- Swings four pairs of toy spider legs from one turning eccentric.
- Datum: the front leg post, at floor height; y to the tail, left positive.
- Leg posts stand at y 0, 5.2, 10.4 and 15.6 on round pedestals, 3.6 mm wide at their tops, z 12.0. Two rails at x ±5 end at z 10.7.
- Each pair has a 2 mm pin reaching down to z 10.2, 8 mm from its post: left, right, left, right from the front.
- The legs' hubs end at z 12.1.
- Eccentric: 5 mm across, throw 0.7 mm, about an axis at y 37, z 8. It spans x −8.1 to −10.5, where a wheel begins; a bearing boss ends at x −7.9.
- Motion: ±0.7 mm fore and aft, 7.5 times a second, under 1 N.
- Indoor use, light grease; 200,000 a year.

The part rubs on posts, pins and a turning eccentric at once, so I choose acetal for its low friction and mould it in one piece.

A plate 1.2 mm thick fits between rails and legs. One long slot, 3.72 mm wide, runs along all four pedestals and guides it; its length of 20.9 mm leaves 0.13 mm beyond the stroke at each end. Four notches, 2.08 mm wide and open at the plate's edges, take the pins. As they alternate from side to side, neighbouring pairs swing opposite ways.

An arm leads back to the eccentric. It is 1.4 mm wide, to pass between boss and wheel, and 3.4 mm high to stay stiff. At its end a fork straddles the eccentric with a 5.1 mm gap, so only the fore-and-aft motion is passed on. Its prongs reach down to z 6.4, below the eccentric's lowest centre at 7.3, and the arch clears the top by 0.25 mm. Chamfers at the mouth guide the fork on from above.

CAD program (CadQuery, mm):

```python
"""Slider. The origin lies at floor height, 5 mm behind the front leg post, so each y here is 5 less than in the brief."""

import math
import cadquery as cq

DRAFT = 1.0
PLAY = 0.2  # between moulded pieces that pass each other
RUN = 0.1
LEAD_IN = 0.3
PIVOT_Y, PIVOT_PITCH = -5, 5.2
PIVOTS = [PIVOT_Y + k * PIVOT_PITCH for k in range(4)]
PEDESTAL_D = 3.6
LEG_ARM, LEG_PIN_D = 8, 2
SLIDER_Z, SLIDER_X, RAIL_X, FORK_X, FORK_FOOT_Z, PRONG, ARM_TOP_Z = (10.8, 12), 9.2, 5, (-9.9, -8.5), 6.4, 2.2, 14.2
WHEEL_D = 16
AXLE_Y = 32
AXLE_Z = WHEEL_D / 2
THROW = 0.7
ECCENTRIC_D = 5


def lean(length, angle=DRAFT):
    return abs(length) * math.tan(math.radians(angle))


def block(xs, ys, root, end, draft=DRAFT):
    """An upright rib or core from the height root to its free end, where it has the sizes xs and ys."""
    (x0, x1), (y0, y1) = sorted(xs), sorted(ys)
    g = lean(end - root, draft)
    return (
        cq.Workplane("XY", origin=((x0 + x1) / 2, (y0 + y1) / 2, root))
        .rect(x1 - x0 + 2 * g, y1 - y0 + 2 * g)
        .workplane(offset=end - root)
        .rect(x1 - x0, y1 - y0)
        .loft(ruled=True)
    )


def about(middle, half):
    return middle - half, middle + half


def make_slider():
    """Runs along the leg posts. Its fork takes the eccentric, its notches the pins of the leg pairs."""
    z0, z1 = SLIDER_Z
    thickness = z1 - z0
    reach = PIVOTS[-1] - PIVOTS[0] + PEDESTAL_D + 2 * THROW + 0.3
    gap = (ECCENTRIC_D + RUN) / 2
    end = AXLE_Y + gap + PRONG + 0.1
    base = cq.Workplane("XY", origin=(0, 0, z0))
    middle = cq.Workplane("XY", origin=(0, (PIVOTS[0] + PIVOTS[-1]) / 2, z0))

    slider = (
        middle.rect(2 * SLIDER_X, PIVOTS[-1] - PIVOTS[0] + 4.6)
        .extrude(thickness)
        .edges("|Z")
        .fillet(0.6)
    )
    slider = slider.union(middle.slot2D(reach + 2, PEDESTAL_D + 2.6, 90).extrude(thickness))
    slider = slider.union(
        base.polyline([
            (-SLIDER_X, PIVOTS[-1] + 1.2), (FORK_X[0], PIVOTS[-1] + 5), (FORK_X[0], end), (FORK_X[1], end),
            (FORK_X[1], AXLE_Y - 5), (-RAIL_X + 0.4, PIVOTS[-1] + 1.2),
        ])
        .close()
        .extrude(thickness)
    )
    slider = slider.cut(middle.slot2D(reach, PEDESTAL_D + RUN + 0.02, 90).extrude(thickness))
    slider = slider.cut(
        base.pushPoints([((-1) ** k * (LEG_ARM + 1), y) for k, y in enumerate(PIVOTS)])
        .slot2D(4.6, LEG_PIN_D + 0.08)
        .extrude(thickness)
    )

    slider = slider.union(block(FORK_X, (PIVOTS[-1] + 5, end), z1, ARM_TOP_Z, 0))
    slider = slider.union(block(about(sum(FORK_X) / 2, 0.6), about(AXLE_Y, gap + PRONG), z0, FORK_FOOT_Z, 0.6))
    arch = AXLE_Z + THROW + gap + PLAY
    slider = slider.cut(
        block(about(sum(FORK_X) / 2, 2), about(AXLE_Y, gap - lean(arch - AXLE_Z, 0.6)), FORK_FOOT_Z - 1, arch, 0.6)
    )
    return slider.faces("<Z").edges(">Y").chamfer(LEAD_IN)


result = make_slider()
```
